- Job: let a folding stand's rear leg turn freely between two hinge plates while the hinge bolt stays fully tight.
- The bolt is M8 with a lock nut and runs through both plates.
- The leg is 38.1 mm square steel tube with a 1.2 mm wall. It has a 13 mm hole through both side walls and gets about 0.07 mm of paint on each face.
- The plates lie outside the leg and are spaced to suit this part.
- Motion: 64 degrees at each folding, by hand, dry.
- Load across the axis: up to 3.5 kN from the leg.
- Two per stand, 20,000 a year.

If the bolt clamped the plates onto the leg, the joint would either bind or have to stay loose. This sleeve takes the clamping instead. It is 38.46 mm long, 0.36 mm more than the leg, which leaves about 0.2 mm after paint on both faces.

I saw it from 12.7 x 2.1 mm S235 tube, tumble off the burrs and zinc plate it, as paint would wear off a turning surface. The 8.5 mm bore passes the bolt, and the outside has 0.3 mm of play in the leg's hole. Its 70 mm² section bears about 16 kN of bolt tension before it yields.

The leg's two thin walls bear on the full diameter: 3,500 / (2 x 1.2 x 12.7) = 115 MPa.

The model, in CadQuery:

```python
"""Hinge sleeve."""

import cadquery as cq

SQUARE = 38.1
SPACER_D = 12.7
SPACER_WALL = 2.1
HINGE_PLAY = 0.18  # the hinge plates spring apart on a thickly coated leg

d = SPACER_D
wall = SPACER_WALL
length = SQUARE + 2 * HINGE_PLAY

result = (
    cq.Workplane("XY")
    .workplane(offset=-length / 2)
    .circle(d / 2)
    .circle(d / 2 - wall)
    .extrude(length)
)
```
